Three linear guide blocks stand in line, 105 mm apart, and are screwed to an aluminium side plate of a gantry's guide box. Each block has a steel body 48 mm long and 42 mm wide, with four M5 threads on a 32 mm square; its plastic end caps lie slightly lower. Between the blocks and the plate a nominal gap of 0.5 mm is left for adjustment. Design the piece that fills it and passes the blocks' load, up to about 1.1 kN on one block in normal running, into the plate. It is exposed to grease and light oil mist, and 300 are needed a year.

The piece only has to be flat, of even thickness and easy to place, so I cut it by laser from 0.5 mm stainless shim stock. Stainless needs no coating, which would alter the thickness.

One strip serves all three blocks. Three loose pieces would have to be held in line while twelve screws go in, and could differ in thickness and tilt a block. The strip is 42 mm wide and 258 mm long: two pitches of 105 mm plus one 48 mm body. It therefore supports every steel body fully.

Twelve 5.5 mm holes clear the M5 screws. They don't locate anything; the blocks take their line from the rail. If a box needs another gap, the same outline can be cut from other stock.

The model, in CadQuery:

```python
"""Shim."""

import cadquery as cq

METRIC_CLEAR = {3: 3.4, 4: 4.5, 5: 5.5, 6: 6.6, 8: 9, 10: 11, 12: 13.5, 16: 17.5}


def row(count, pitch, middle=0):
    return [middle + (k - (count - 1) / 2) * pitch for k in range(count)]


def grid(xs, ys, zs):
    """Rows of points, run to and fro."""
    return [(x, y, z) for j, (y, z) in enumerate((y, z) for y in ys for z in zs) for x in (xs if j % 2 == 0 else xs[::-1])]


BLOCK_BODY_L = 48
BLOCK_W = 42
BLOCK_HOLES = 32
SHIM_T = 0.5
Z_BLOCK_PITCH = 105


def block_holes(xs, ys, z):
    return [p for y in ys for x in xs for p in grid(row(2, BLOCK_HOLES, x), row(2, BLOCK_HOLES, y), [z])]


SHIM_HOLES = block_holes([0], row(3, Z_BLOCK_PITCH), 0)
SHIM_L = 2 * Z_BLOCK_PITCH + BLOCK_BODY_L

result = (
    cq.Workplane("XY")
    .rect(BLOCK_W, SHIM_L)
    .pushPoints(SHIM_HOLES)
    .circle(METRIC_CLEAR[5] / 2)
    .extrude(SHIM_T)
)
```
